A drone's propeller has two folding blades on pivots. The pivots are screwed into the hub from above, once this part is in place; it must hold their upper ends, so that they don't bend out under load. 480 a year.

Datum: the hub's top face, on the shaft's axis. The pivots are 8 mm shoulder screws at x ±22.5. On each lie, from the hub up, a 1 mm washer, the blade's root (8 mm thick), another washer, and a disc spring that must be held at 0.6 mm. The root is 20 mm wide and ends in a round eye of 26 mm.

The hub has M3 threads at (0, ±12.5) for this part. Four screw heads, 5.5 mm across and 3 mm high, stand on it at (±7, ±9.5).

At 4800 rpm each blade pulls outward with 2.5 kN. The blades fold 90° either way, and this part must stop them there.

The stack of washer, root, washer and spring is 10.6 mm high. Two 6.5 mm posts set exactly that gap, so the M3 screws tighten metal on metal and the spring keeps its force. Posts, plate and stops are milled from one bar of 7075-T6.

The plate is 4 mm thick, 32 mm wide in the middle and 22 mm round each pivot. It takes about half of a blade's pull, 1.25 kN. Beside the 8 mm hole that is 1250 / (14 x 4) = 22 MPa, and the hole's wall bears 39 MPa.

Two pads hang 4.5 mm down and end at x ±12.5. A folded blade's flat flank, 10 mm from its pivot, meets them there. Between the pads an 18 mm gap lets the round eyes turn past. The pads end 3.1 mm above the four screw heads.

CAD program (CadQuery, mm):

```python
"""Hub clamp plate. Two posts bolt it solidly to the hub, so that each pivot stands in a fork.

z = 0 is the plate's underside, 10.6 above the hub's top face; the posts' feet stand on that face."""

import math
import cadquery as cq

CLEAR = {3: 3.4, 4: 4.5, 5: 5.5}  # clearance holes, ISO 273 medium
PIVOT_X = 22.5
PIVOT_D = 8
FORK_POST_Y = 12.5
FORK_POST_D = 6.5
HUB_D = 32
WASHER_T = 1
DISC_FITTED = 0.6
ROOT_T = 8
ROOT_W = 20
STRAP_T, STRAP_END_D, STOP_H, STOP_GAP = 4, 22, 4.5, 18
FORK_GAP = ROOT_T + 2 * WASHER_T + DISC_FITTED


def polar(r, angle):
    return (r * math.cos(math.radians(angle)), r * math.sin(math.radians(angle)))


def lobes(big, small, distance):
    """A circle with a smaller one on each end of x, joined by tangents."""
    angle = math.degrees(math.acos((big - small) / distance))
    (ax, ay), (bx, by) = polar(big, angle), polar(small, angle)
    return (
        cq.Workplane("XY")
        .moveTo(ax, ay)
        .threePointArc((0, big), (-ax, ay))
        .lineTo(-distance - bx, by)
        .threePointArc((-distance - small, 0), (-distance - bx, -by))
        .lineTo(-ax, -ay)
        .threePointArc((0, -big), (ax, -ay))
        .lineTo(distance + bx, -by)
        .threePointArc((distance + small, 0), (distance + bx, by))
        .close()
    )


PIVOT_PLACES, FORK_POSTS = [(-PIVOT_X, 0), (PIVOT_X, 0)], [(0, -FORK_POST_Y), (0, FORK_POST_Y)]

stop = PIVOT_X - ROOT_W / 2
# two pads that the folded blades meet
pads = (
    lobes(HUB_D / 2, STRAP_END_D / 2, PIVOT_X)
    .extrude(-STOP_H)
    .intersect(cq.Workplane("XY").box(2 * stop, 40, 4 * STOP_H))
    .cut(cq.Workplane("XY").box(100, STOP_GAP, 4 * STOP_H))
)
posts = (
    cq.Workplane("XY")
    .workplane(offset=-STOP_H)
    .pushPoints(FORK_POSTS)
    .circle(FORK_POST_D / 2)
    .extrude(STOP_H - FORK_GAP)
)
strap = lobes(HUB_D / 2, STRAP_END_D / 2, PIVOT_X).extrude(STRAP_T).union(pads).union(posts)
for places, d in ((PIVOT_PLACES, PIVOT_D), (FORK_POSTS, CLEAR[3])):
    strap = strap.faces(">Z").workplane(origin=(0, 0, 0)).pushPoints(places).hole(d)

result = strap
```
